A stepper motor hangs under the bearing block of a lift and drives its ball screw through a coupling. This part holds the motor in line. Datum: the screw's axis and the block's underside.

1. Block: 55 wide, from 55 ahead of the axis to 35 behind, with a 26 mm bore and M4 threads at (-38, ±18) and (27, -4).
2. The screw ends 10 mm below the datum.
3. Motor: NEMA 17, pilot 22, M3 on a 31 mm square, shaft 24 long. With its brake it weighs 0.6 kg and gives 0.55 N m.
4. Coupling: 16 across, 24 long, gripping 8 mm of each shaft. Its two clamp screws, 5 mm off the axis, are turned from behind after assembly.
5. A rectangular tube, 90 x 55 outside with 2 mm walls, hides the motor and hangs from this part.

Ten a year, in humid air.

The shafts set the height. The screw reaches down 10 mm, the coupling leaves 8 between the shafts, and the motor's shaft takes 24: 42 mm in all.

I mill it from a block of 6061. One 22 mm bore runs right through; it centres the motor below and clears the coupling by 3 mm. Round its top stands a pilot of 25.97 mm, 3 high, for the block's bore. Pilot and bore are cut in one set-up, so motor and screw share an axis.

The upper 28 mm have the block's outline. The lower 14 are a plug that enters the tube with 0.3 mm of play and holds it by two M3 in the back. Two 5 mm holes from behind, 6 and 22 mm below the datum, admit the coupling's key.

The motor's screws sit in deep counterbores, over a floor of 4.5 mm. A 25 mm hole in front saves weight.

The model, in CadQuery:

```python
"""Motor plate. The screw's axis is z, upward, and the bearing block's underside lies at z = -53; x points backwards."""

import cadquery as cq

PITCH = {2: 0.4, 2.5: 0.45, 3: 0.5, 4: 0.7, 5: 0.8, 6: 1, 8: 1.25}
CLEAR = {2.5: 2.9, 3: 3.4, 4: 4.5, 5: 5.5, 6: 6.6, 8: 9}
LEAD_IN = 0.5
NEMA17_HOLES = 31
NEMA_PILOT = 22
MAST_BACK = 35
BLOCK_FRONT = -55
BLOCK_HALF = 27.5
BLOCK_H = 81
BLOCK_KNEE = -53
BLOCK_BORE = 26
BLOCK_PILOT = 3
MOTOR_Z, MOTOR_PLATE_SCREWS, MOTOR_PLATE_SINK, MOTOR_SCREW_SEAT = -95, [(-38, -18), (-38, 18), (27, -4)], 10, 4.5
COUPLING_Z = -79
COUPLING_L = 24
COUPLING_HUB = 8
COUPLING_SCREW = 5
SLEEVE_WALL = 2
SLEEVE_SCREW_Y = 12
SLEEVE_SCREW_Z = (MOTOR_Z - BLOCK_H) / 2
SPIGOT_PLAY = 0.03

COUPLING_SCREWS_Z = (COUPLING_Z + COUPLING_HUB / 2, COUPLING_Z + COUPLING_L - COUPLING_HUB / 2)
MOTOR_PILOT = BLOCK_BORE - SPIGOT_PLAY

underside = cq.Workplane("XY", origin=(0, 0, MOTOR_Z))
top = cq.Workplane("XY", origin=(0, 0, BLOCK_KNEE))
back = cq.Workplane("YZ", origin=(MAST_BACK, 0, 0))
seat_back = cq.Workplane("YZ", origin=(MAST_BACK - SLEEVE_WALL, 0, 0))


def sleeve_seat():
    gap = SLEEVE_WALL + 0.3
    return (
        cq.Workplane("XY", origin=(BLOCK_FRONT + gap, 0, MOTOR_Z))
        .box(
            MAST_BACK - BLOCK_FRONT - SLEEVE_WALL - gap,
            2 * (BLOCK_HALF - gap),
            -BLOCK_H - MOTOR_Z,
            centered=(False, True, False),
        )
        .edges("|Z")
        .fillet(2)
    )


# one bore centres the motor, and the pilot round it centres the plate in the bearing block
pilot = top.circle(MOTOR_PILOT / 2).extrude(BLOCK_PILOT).faces(">Z").edges().chamfer(LEAD_IN)
plate = (
    cq.Workplane("XY", origin=(BLOCK_FRONT, 0, -BLOCK_H))
    .box(MAST_BACK - BLOCK_FRONT, 2 * BLOCK_HALF, BLOCK_KNEE + BLOCK_H, centered=(False, True, False))
    .union(sleeve_seat())
    .union(pilot)
)

# NEMA 17 pilot and holes
plate = (
    plate.copyWorkplane(underside)
    .pushPoints([(0, 0)])
    .circle(NEMA_PILOT / 2)
    .cutThruAll()
    .faces("<Z")
    .edges(cq.selectors.RadiusNthSelector(-1))
    .chamfer(LEAD_IN)
)
plate = (
    plate.copyWorkplane(top)
    .rarray(NEMA17_HOLES, NEMA17_HOLES, 2, 2)
    .cboreHole(CLEAR[3], 6, BLOCK_KNEE - MOTOR_Z - MOTOR_SCREW_SEAT)
)

plate = (
    plate.copyWorkplane(underside)
    .pushPoints(MOTOR_PLATE_SCREWS)
    .circle(CLEAR[4] / 2)
    .cutThruAll()
    .copyWorkplane(underside)
    .pushPoints(MOTOR_PLATE_SCREWS)
    .circle(7.5 / 2)
    .cutBlind(MOTOR_PLATE_SINK)
)

# to lighten it
plate = plate.copyWorkplane(top).pushPoints([(BLOCK_FRONT + 20, 0)]).hole(25)

# for the key of the coupling's screws
plate = plate.copyWorkplane(back).pushPoints([(COUPLING_SCREW, z) for z in COUPLING_SCREWS_Z]).hole(5, MAST_BACK)

# Blind threads: the core runs three pitches further.
sleeve_screws = [(s * SLEEVE_SCREW_Y, SLEEVE_SCREW_Z) for s in (-1, 1)]
plate = (
    plate.copyWorkplane(seat_back)
    .pushPoints(sleeve_screws)
    .hole(3, 7)
    .copyWorkplane(seat_back)
    .pushPoints(sleeve_screws)
    .hole(3 - PITCH[3], 7 + 3 * PITCH[3])
)

result = plate
```
